- Covers one arm of a snake robot's last joint, and the cable that crosses the joint there.
- Datum: the joint's axis; x runs along the spine to the tail.
- Bracket arm: 24 mm wide, outer face 21.4 mm from the spine.
- Plate behind the arm, from x = 34.75 to 40.75: flat side 21.7 mm from the spine, two M2.5 threads at x = 37.5, 9 mm to each side of the middle. Between them a round-bottomed bed for the cable's sleeve runs along the spine, 0.85 mm deep in the flat.
- Cable: 3.5 mm, arriving over the axis from any direction within ±90°. It ends in a rubber sleeve, 5.5 mm across, along the spine at x = 37.75, 23.3 mm from the spine. The sleeve must be squeezed to 4.9 mm.
- The link ahead turns under the part; the body's outside is 28 mm in radius. From 12.3 mm off the axis that link has two ledges, which rise to a ball of 26 mm radius about the joint, and from 14.5 mm its shoulder rises to the body's outside.
- A 16 mm ladder rung slides over it and presses with up to 28 N.
- Four a year.

Only 6.3 mm lies between the plate's flat and the body's outside, and the cable needs most of it. The cheek is therefore a thin vault, printed in ABS on its flat inner face.

It is 28 mm wide with a round end, domed to the body's 28 mm radius so that a rung finds no corner. The round end is a hood, hollowed to 26.4 mm radius and open all round, so the cable can come in at any angle of the joint. A channel 18 mm wide leads on over the arm.

At the plate the channel narrows to a 4.9 mm groove. The two screws that hold the cheek also press the 5.5 mm sleeve into it, so the cable needs no clamp of its own.

The screw heads sit in recesses 3 mm above the inner face, so they end about flush with the skin.

The model, in CadQuery:

```python
"""Tail cheek. Covers an arm of the last bracket and the lead on it. Its two screws squeeze the lead's last sleeve against the tail plate."""

import math
import cadquery as cq

LINK = 70
BODY_R = 28
WALL = 2
GAP = 0.5  # between links that turn on each other
PLAY = 0.2  # round what a printed piece holds
SEAT_PLAY = 0.3  # between a shell's upright faces and what it closes over
SERVO_L = 46.5
SERVO_NOSE = 11.25
SERVO_END = LINK + SERVO_NOSE - SERVO_L
HORN_SPAN = 38
M25_CLEAR = 2.9
M25_HEAD = 5.2
SHEET = 2
BRACKET_W = 24
FORK_PLAY = 0.4  # by which the bracket's fork is wider than the servo's joint
ARM_FACES = (HORN_SPAN / 2 + SHEET, HORN_SPAN / 2 + FORK_PLAY + SHEET)  # the bracket's two arms; the part fits over either
WEB_FRONT = 29.25
WEB_BACK = WEB_FRONT + SHEET
CHEEK_W = 28
CHEEK_FACE = max(ARM_FACES) + SEAT_PLAY
CHANNEL_W = 18
MOUTH_X, MOUTH_WALL = 3.5, 1.6  # the cheek's round end is a hood over the lead
SLEEVE_SEAT = 4.9
PLATE_T = 6
PLATE_BACK = SERVO_END + PLATE_T
CHEEK_SCREW_X, CHEEK_SCREW_Z, CHEEK_SEAT = 37.5, 9, 3
TAIL_GRIP_R = 23.3
ONWARD = (False, True, True)
PARTING = cq.Plane(origin=(0, 0, 0), xDir=(1, 0, 0), normal=(0, 1, 0))
SIDES = (1, -1)
FAR = 4 * BODY_R


def across(x):
    """The plane across the spine at x; its own x and y are the link's Y and Z."""
    return cq.Workplane("YZ").workplane(offset=x)


def above(y):
    """The plane along the spine at y, facing outward."""
    return cq.Workplane(PARTING).workplane(offset=y)


def capsule(start, end, radius):
    """A round bar along the spine from start, with a ball about end."""
    tip = end + math.copysign(radius, end - start)
    return (
        cq.Workplane("XY")
        .moveTo(start, 0)
        .lineTo(start, -radius)
        .lineTo(end, -radius)
        .tangentArcPoint((tip, 0), relative=False)
        .close()
        .revolve(360, (0, 0, 0), (1, 0, 0))
    )


def cheek_block(length):
    """What a cheek may fill. Its round end is domed by the body's ball about the joint."""
    return (
        above(CHEEK_FACE)
        .moveTo(0, -CHEEK_W / 2)
        .lineTo(length, -CHEEK_W / 2)
        .lineTo(length, CHEEK_W / 2)
        .lineTo(0, CHEEK_W / 2)
        .threePointArc((-CHEEK_W / 2, 0), (0, -CHEEK_W / 2))
        .close()
        .extrude(BODY_R + GAP - CHEEK_FACE)
    )


def cheek_hollow(length, width):
    """The wires' channel from the axis, vaulted like the cheek over it. Its mouth is open all round the cheek's end,
    so that the lead comes in under the rim at any angle of the joint."""
    mouth = (
        cq.Workplane("XY")
        .sphere(BODY_R - MOUTH_WALL)
        .rotate((0, 0, 0), (0, 0, 1), -90)
        .intersect(above(CHEEK_FACE - PLAY).rect(FAR, FAR).extrude(BODY_R))
        # the channel's walls stay, where they bear on the bracket's arm
        .cut(cq.Workplane("XY", origin=(MOUTH_X, 0, 0)).box(FAR, FAR, BRACKET_W, centered=ONWARD))
    )
    return (
        above(CHEEK_FACE - PLAY)
        .rect(length, width, centered=(False, True))
        .extrude(BODY_R)
        .intersect(capsule(LINK, 0, BODY_R - WALL))
        .union(mouth)
    )


def cheek_screws():
    return [(CHEEK_SCREW_X, side * CHEEK_SCREW_Z) for side in SIDES]


sleeve_seat = (
    across(WEB_BACK)
    .slot2D(2 * TAIL_GRIP_R + SLEEVE_SEAT, SLEEVE_SEAT)
    .extrude(PLATE_BACK - WEB_BACK)
)
screw_holes = (
    above(CHEEK_FACE)
    .pushPoints(cheek_screws())
    .circle(M25_CLEAR / 2)
    .extrude(BODY_R)
)
head_seats = (
    above(CHEEK_FACE + CHEEK_SEAT)
    .pushPoints([(x + M25_HEAD / 2, z) for x, z in cheek_screws()])
    .slot2D(2 * M25_HEAD, M25_HEAD)
    .extrude(BODY_R)
)

cheek = (
    capsule(PLATE_BACK, 0, BODY_R)
    .intersect(cheek_block(LINK))
    .cut(cheek_hollow(WEB_BACK + WALL, CHANNEL_W))
    .cut(sleeve_seat)
    .cut(screw_holes)
    .cut(head_seats)
)

result = cheek
```
